- The foot of a 12-tonne hydraulic bottle jack. It carries the cylinder, oil shell, hand pump and valves, and joins their oil ways.
- Datum: the cylinder's floor, on its axis. The closed jack's saddle is 181 mm above it and must pass under 220 mm.
- Cylinder: M54 x 1.5, on a 1.5 mm copper washer.
- Shell: 76 mm outside, on a 3 mm gasket whose seat is 11 mm up.
- Pump barrel: M20 x 1.5, 56 mm to the right, floor level with the datum. Its hexagon starts 44 mm up.
- Pump links: 6 mm apart, on a 7 mm pin 26 mm behind the pump and 5.2 mm up, in a plane turned 5°. They pull up with 7.6 kN.
- Valves: two 5 mm check balls; a 6 mm release ball behind an M10 x 1 screw at the front; an overload valve with M14 x 1 adjuster and M6 x 1 seat at the back.
- Oil at 74 MPa, 84 in the pump; 117.7 kN (proof 150%) down onto firm ground.
- Wet yards; 50,000 a year.

So many threads and oil ways in one body call for a casting. I choose ductile iron, which is tough enough for the pressure and the lug, and cast it solid in sand. Cores for 3 to 5 mm passages would be fragile, so every passage is a straight drilling.

The floor is 17 mm thick. Suction and delivery run side by side through it, 5 mm in diameter and 7.5 mm above the ground, which leaves 7 mm of iron over them. Both start at a pad on the right and are closed there by M6 plugs.

A 6 mm plate, 93 x 113 mm, spreads the load to about 11 MPa on average, which concrete bears; bare earth needs a board under it. An 85 mm ring surrounds the cylinder thread, and three ribs tie it to the plate. The pump has its own 31 mm boss.

The outside has draft from the underside, mostly 1.5°, and blended corners, so the pattern draws in one direction. The lug is milled to 5.8 mm to pass between the links.

The model, in CadQuery:

```python
"""Base. Z = 0 is its underside, on the ground, 17 mm below the cylinder's floor, which is the brief's datum."""

from math import asin, cos, degrees, radians, sin, tan
import cadquery as cq

SOCKET_TILT = 4
STOCK, DRAFT, BLEND = 2, 1.5, 3
PLATE_W, PLATE_L, PLATE_H, PLATE_R = 93, 113, 6, 8
RING_D, RING_H, SPIGOT_H = 85, 33, 35
RIB_ANGLE, RIB_SLOPE, RIB_R, RIB_START, RIB_Z, RIB_L = 38, 39, 2.2, 38, 23, 36
SIDE_BOSS_X, SIDE_BOSS_D, SIDE_BOSS_H, VALVE_BOSS_R, EDGE_R = -39, 16, 29.5, 11, 1.5
PUMP_X, PUMP_YAW, BOSS_D, BOSS_H, BOSS_SINK = 56, 5, 31, 39, 23
LUG_Y, LUG_T, LUG_R, LUG_CUTTER = 26, 5.8, 10, 6
FLOOR = 17  # under the cylinder and under the pump
GROOVE_IN, GROOVE_OUT, GROOVE_Z = 69.6, 76.4, 28  # seat of the shell
PAD_X, PASSAGE_Y, PASSAGE_Z, PASSAGE_D = 72, 4, 7.5, 5  # suction at -y, delivery at +y
OUTLET_X, SUCTION_X, PORT_D = 18.5, 31, 4
CHECK_POCKET = 6.2
CHECK_SEAT = 3.5
SEAT_Z = 11.5
RELEASE_Y = -50.5
RELEASE_Z = 20
RELEASE_TILT = 22
RELEASE_SEAT = 4
RELEASE_DEPTH = 25
RELEASE_TAP_L = 16.5
RELEASE_D = 12
RELEASE_THREAD = 10
RELEASE_BORE_L = 8
DRAIN_Y, RETURN_Y = -17, -31  # cylinder to release valve, release valve to reservoir
RELIEF_X, RELIEF_Y, RELIEF_Z, RELIEF_DEPTH, RELIEF_RETURN = 26, 66, 10, 48.5, (25, 19)  # overload valve
RELIEF_D = 15
RELIEF_THREAD = 14
RELIEF_BORE_L = 13.5
RELIEF_TAP_L = 22.5
JET_HEAD = 9
JET_HEAD_H = 4
JET_THREAD = 6
JET_L = 7.5
JET_POCKET_L = 1.8
FINE, VALVE_PITCH, LEAD_IN = 1.5, 1, 1
FOOT_THREAD = 54
BARREL_D = 20
PIN_Z = 85.5
PIN_HOLE = 7.2
PIN_SPACING = 22
LINK_L = 65
LINK_EYE = 18
POINT = tan(radians(31))  # depth of a drill's point over its radius
RIVET_Y, RIVET_Z = PIN_SPACING * cos(radians(SOCKET_TILT)), PIN_Z + PIN_SPACING * sin(radians(SOCKET_TILT))
LINK_LEAN = degrees(asin((LUG_Y - RIVET_Y) / LINK_L))
LUG_Z = RIVET_Z - LINK_L * cos(radians(LINK_LEAN))
LUG_FLOOR, LUG_CUT_Y = LUG_Z - LUG_R, LUG_Y - LINK_EYE / 2 + 0.3
JET_AT = RELIEF_DEPTH + JET_HEAD_H - JET_POCKET_L
PUMP = cq.Location((PUMP_X, 0, 0), (0, 0, PUMP_YAW))
RELEASE = cq.Location((0, RELEASE_Y, RELEASE_Z), (90 - RELEASE_TILT, 0, 0))
RELIEF = cq.Location((RELIEF_X, RELIEF_Y, RELIEF_Z), (-90, 0, 0))
ACROSS = (0, 90, 0)
PLUG_STEP = (6, 8, 1)
PASSAGES = {
    "Suction passage": (cq.Location((PAD_X, -PASSAGE_Y, PASSAGE_Z), ACROSS), [(PASSAGE_D, PAD_X - SUCTION_X + 2, *PLUG_STEP)]),
    "Delivery passage": (cq.Location((PAD_X, PASSAGE_Y, PASSAGE_Z), ACROSS), [(PASSAGE_D, PAD_X - OUTLET_X + 2, *PLUG_STEP)]),
    "Release valve": (RELEASE, [(RELEASE_D, RELEASE_BORE_L), (9, 20, RELEASE_THREAD, RELEASE_TAP_L, VALVE_PITCH), (7.5, RELEASE_DEPTH - (7.5 - RELEASE_SEAT) / 2 * POINT), (RELEASE_SEAT, 37)]),
    "Overload valve": (RELIEF, [(RELIEF_D, RELIEF_BORE_L), (13, JET_AT - (13 - JET_HEAD) / 2 * POINT, RELIEF_THREAD, RELIEF_TAP_L, VALVE_PITCH),
                                (JET_THREAD - VALVE_PITCH, RELIEF_Y - PASSAGE_Y, JET_THREAD, JET_AT + JET_L + 1.5, VALVE_PITCH)]),
    "Lug": (PUMP * cq.Location((LUG_T / 2, LUG_Y, LUG_Z), ACROSS), [(PIN_HOLE, LUG_T + 1)]),
}
CHECK_STEPS = [(CHECK_POCKET, FLOOR - SEAT_Z - (CHECK_POCKET - CHECK_SEAT) / 2 * POINT), (CHECK_SEAT, FLOOR - PASSAGE_Z)]
PORTS = {
    "Inlet valve": (cq.Location((PUMP_X, -PASSAGE_Y, FLOOR)), CHECK_STEPS),
    "Outlet valve": (cq.Location((OUTLET_X, PASSAGE_Y, FLOOR)), CHECK_STEPS),
    "Pump outlet": (cq.Location((PUMP_X, PASSAGE_Y, FLOOR)), [(CHECK_SEAT, FLOOR - PASSAGE_Z)]),
    "Cylinder drain": (cq.Location((0, DRAIN_Y, FLOOR)), [(3, 11)]),
    "Release return": (cq.Location((0, RETURN_Y, SPIGOT_H)), [(3, 21)]),
    "Suction port": (cq.Location((SUCTION_X, -PASSAGE_Y, SPIGOT_H)), [(PORT_D, SPIGOT_H - PASSAGE_Z)]),
    "Overload return": (cq.Location((*RELIEF_RETURN, SPIGOT_H)), [(3, 20.5)]),
}
BARREL_TAP_Z, FOOT_CORE, FOOT_RELIEF_Z, RELIEF_W = FLOOR + 2.5, FOOT_THREAD - 1.6, FLOOR + 0.5, 3.15


def turned(*profile):
    """Revolves a profile of (diameter, z) points about Z."""
    return cq.Workplane("XZ").polyline([(d / 2, z) for d, z in profile]).close().revolve(360, (0, 0, 0), (0, 1, 0))


def disc(d, z0, z1, x=0):
    return cq.Workplane("XY", origin=(x, 0, z0)).circle(d / 2).extrude(z1 - z0)


def drilled(steps):
    """The room that drills and taps leave, from z = 0 downward."""
    hole = cq.Workplane("XY")
    for d, depth, *tap in steps:
        hole = hole.union(turned((0, 1), (d, 1), (d, -depth), (0, -depth - d / 2 * POINT)))
        if tap:
            hole = hole.union(disc(tap[0], 1, -tap[1]))
        if d in (RELEASE_D, RELIEF_D):  # lead-in for the O-ring
            hole = hole.union(turned((0, 1), (d + 2 * LEAD_IN + 2, 1), (d, -LEAD_IN), (0, -LEAD_IN)))
    return hole.val()


def arch(x0, y0, r, height, slope):
    """A round top about (0, height), on flanks that spread toward the parting."""
    x, y = r * cos(radians(slope)), height + r * sin(radians(slope))
    foot = x + (y + STOCK) * tan(radians(slope))
    return (
        cq.Workplane("XZ", origin=(x0, y0, 0))
        .moveTo(-x, y)
        .lineTo(-foot, -STOCK)
        .lineTo(foot, -STOCK)
        .lineTo(x, y)
        .threePointArc((0, height + r), (-x, y))
        .close()
    )


def beyond(place):
    """A block that fills the space above the XY plane of a place."""
    return cq.Workplane(cq.Plane(place)).rect(4 * PLATE_L, 4 * PLATE_L).extrude(2 * PLATE_L)


def above(edge):
    return edge.positionAt(0.5).z > 0


def blended(body, feature, r, wanted=above):
    """Joins a feature to the body and rounds the wanted edges of the seam."""
    outlines = cq.Compound.makeCompound(body.edges().vals() + feature.edges().vals())

    def on_seam(edge):
        return cq.Vertex.makeVertex(*edge.positionAt(0.5).toTuple()).distance(outlines) > 0.001

    return body.union(feature).edges().filter(lambda edge: wanted(edge) and on_seam(edge)).fillet(r)


def parting(x=0, y=0):
    return cq.Workplane("XY", origin=(x, y, -STOCK))


def base_casting():
    """The base as poured, with stock underneath, on the spigot, on the pump boss and beside the lug."""
    release_boss = arch(0, -30, VALVE_BOSS_R, RELEASE_Z, 5).extrude(30).cut(beyond(RELEASE))
    release_boss = release_boss.faces("<Y").edges().filter(above).fillet(EDGE_R)

    relief_boss = arch(RELIEF_X, 20, VALVE_BOSS_R, RELIEF_Z, 3).extrude(-RELIEF_Y)
    relief_boss = relief_boss.cut(beyond(RELIEF * cq.Location((0, 0, 0), (DRAFT, 0, 0))))
    relief_boss = relief_boss.faces(">Y").edges().filter(above).fillet(EDGE_R)

    rib_end = cq.Face.makeFromWires(arch(0, -RIB_START, RIB_R, RIB_Z, 6).val())
    rib_run = cq.Vector(0, -cos(radians(RIB_SLOPE)), -sin(radians(RIB_SLOPE))) * RIB_L
    rib = cq.Workplane(obj=cq.Solid.extrudeLinear(rib_end, rib_run))
    rib = rib.cut(beyond(cq.Location((0, 0, -STOCK), (180, 0, 0))))

    plate = (
        parting()
        .placeSketch(cq.Sketch().rect(PLATE_W, PLATE_L).vertices().fillet(PLATE_R))
        .extrude(STOCK + PLATE_H, taper=DRAFT)
        .faces(">Z").edges().fillet(EDGE_R)
    )
    side_boss = (
        parting(SIDE_BOSS_X)
        .circle(SIDE_BOSS_D / 2)
        .extrude(STOCK + SIDE_BOSS_H, taper=2)
        .faces(">Z").edges().fillet(2)
    )
    lug = (
        parting(0, LUG_Y - 3)
        .rect(LUG_T + 2 * STOCK, 26)
        .extrude(STOCK + LUG_Z + LUG_R, taper=1.1)
        .faces(">Z").edges(">Y").fillet(8)
    )
    lug = lug.union(parting(-8.5, LUG_Y - 4).rect(17, 22).extrude(STOCK + PLATE_H, taper=DRAFT))
    plug_pad = (
        parting(PAD_X - 5.7)
        .placeSketch(cq.Sketch().rect(12, 20).vertices().fillet(2))
        .extrude(STOCK + PASSAGE_Z + 6, taper=DRAFT)
        .faces(">Z").edges().fillet(EDGE_R)
    )
    over_ring = (  # the sand round the spigot and the pump boss
        turned((GROOVE_IN + 2.6, RING_H), (2 * PLATE_L, RING_H), (2 * PLATE_L, BOSS_H), (GROOVE_IN + 2.2, BOSS_H))
        .cut(disc(BOSS_D - 2.2, RING_H, BOSS_H, PUMP_X))
        .faces("<Z").edges().filter(lambda edge: edge.radius() < RING_D).fillet(2)
    )

    outline = (
        cq.Sketch()
        .circle(RING_D / 2)
        .push([(PUMP_X / 2, 0)])
        .rect(PUMP_X, BOSS_D - 0.4)
        .reset()
        .clean()
        .vertices("<X")
        .fillet(BLEND)
    )
    casting = parting().placeSketch(outline).extrude(SPIGOT_H + 2 * STOCK, taper=DRAFT)
    ribs = [rib.rotate((0, 0, 0), (0, 0, 1), angle) for angle in (-RIB_ANGLE, RIB_ANGLE, 180 + RIB_ANGLE)]
    for feature in (release_boss, *ribs):
        casting = blended(casting, feature, BLEND)
    casting = blended(casting, plate, 2, lambda edge: abs(edge.positionAt(0.5).z - PLATE_H) < 0.01)
    # the release boss runs out in the plate's edge
    casting = casting.cut(beyond(cq.Location((0, -PLATE_L / 2, -STOCK), (90 - DRAFT, 0, 0))))
    for feature in (side_boss, relief_boss):
        casting = blended(casting, feature, 1.2)
    casting = casting.cut(over_ring)
    casting = casting.union(parting(PUMP_X).circle(BOSS_D / 2).extrude(BOSS_H + 2 * STOCK, taper=DRAFT))
    return casting.union(lug.val().moved(PUMP)).union(plug_pad)


base = (
    base_casting()
    .cut(beyond(cq.Location((0, 0, 0), (180, 0, 0))))
    .cut(turned((0, SPIGOT_H), (GROOVE_IN, SPIGOT_H), (GROOVE_IN, GROOVE_Z), (GROOVE_OUT, GROOVE_Z), (GROOVE_OUT, BOSS_H), (0, BOSS_H)))
    .cut(disc(FOOT_CORE, FLOOR, SPIGOT_H))
    .cut(disc(FOOT_THREAD, FOOT_RELIEF_Z, SPIGOT_H))  # M54 x 1.5
    .cut(disc(FOOT_THREAD + 0.3, FOOT_RELIEF_Z, FOOT_RELIEF_Z + RELIEF_W))
    .cut(disc(BOSS_D, BOSS_H, BOSS_H + STOCK, PUMP_X))
    .cut(disc(BARREL_D - FINE, FLOOR, BOSS_H, PUMP_X))
    .cut(disc(BARREL_D, BARREL_TAP_Z, BOSS_H, PUMP_X))  # M20 x 1.5
    .cut(turned((0, BOSS_H - BOSS_SINK / 2), (BOSS_SINK, BOSS_H), (0, BOSS_H)).translate((PUMP_X, 0, 0)))
)
lug_sides = (  # sides of the lug
    cq.Workplane(cq.Plane(PUMP))
    .workplane(offset=LUG_FLOOR)
    .pushPoints([(side * (LUG_T + LUG_CUTTER) / 2, LUG_Y + LUG_R) for side in (-1, 1)])
    .slot2D(2 * (LUG_Y + LUG_R - LUG_CUT_Y) + LUG_CUTTER, LUG_CUTTER, 90)
    .extrude(3 * LUG_R)
)
base = base.cut(lug_sides)
for mouth, steps in (PASSAGES | PORTS).values():
    base = base.cut(cq.Workplane(obj=drilled(steps).moved(mouth)))

result = base
```
